- Joins a horizontal strut of a welded stand to the back of an upright lift column. Two such joints, 375 mm apart in height, hold the column.
- Datum: the strut's axis. The strut is a steel box tube, 100 mm wide and 60 mm high, closed at its far end.
- The column's flat back is 216 mm wide, central on the axis. It takes M6 screws 88 mm to each side, 25 mm above and below the axis, and has an 8 mm reamed hole 62 mm to one side for a locating pin.
- The pin must stay in this part when the column comes off.
- Load: column, carriage and stack, 290 N in all. Both joints must lie in one plane, as the column's lean moves the discs.
- The stand is coated in an oven. 24 a year.

At 290 N flatness decides the part, since welding a strut to a plate pulls it out of plane. I laser-cut it from 12 mm S235, weld it on, and face it to 10 mm together with its partner. The 2 mm allowance takes up the distortion.

It is 216 mm wide like the column and 84 mm high, which leaves a 12 mm ledge above and below the strut for the weld. The four 6.6 mm screw holes lie 38 mm outside the strut's sides, so a key reaches the heads from behind. They and the pin's hole are made after facing, in the same setting. That hole is reamed to 7.98 mm, so an 8 mm pin presses in and stays. A 20 mm hole in the middle vents the strut in the oven. The seat is masked when the stand is coated.

CAD program (FreeCAD, mm):

```python
"""Column flange."""

import FreeCAD as App
import Part
from FreeCAD import Vector

COLUMN_DOWEL_X = 62
STRUT_H = 60
FLANGE_T = 10
FLANGE_PITCH = 50
PROFILE_W = 40
PROFILE_X = 88
MODULE_HALF = PROFILE_X + PROFILE_W / 2
M6_CLEAR = 6.6
LEAD_IN = 0.5
PIN_PRESS = 0.02


def both(value):
    return (-value, value)


def cleared(d, points, depth):
    return [Part.makeCylinder(d / 2, depth, Vector(x, y, 0)) for x, y in points]


def reamed(d, x, y, depth):
    r = d / 2
    return [Part.makeCylinder(r, depth, Vector(x, y, 0)),
            Part.makeCone(r, r + LEAD_IN, LEAD_IN, Vector(x, y, depth - LEAD_IN))]


def make_column_flange():
    width = STRUT_H + 24
    plate = Part.makeBox(2 * MODULE_HALF, width, FLANGE_T, Vector(-MODULE_HALF, -width / 2, 0))
    corners = [e for e in plate.Edges if e.BoundBox.ZLength > FLANGE_T / 2]
    plate = plate.makeFillet(5, corners)

    holes = [Part.makeCylinder(20 / 2, FLANGE_T)]  # vents the strut
    holes += cleared(M6_CLEAR, [(x, y) for x in both(PROFILE_X) for y in both(FLANGE_PITCH / 2)], FLANGE_T)
    holes += reamed(8 - PIN_PRESS, COLUMN_DOWEL_X, 0, FLANGE_T)
    for hole in holes:
        plate = plate.cut(hole)
    return plate


result = make_column_flange()
Part.show(result)
```
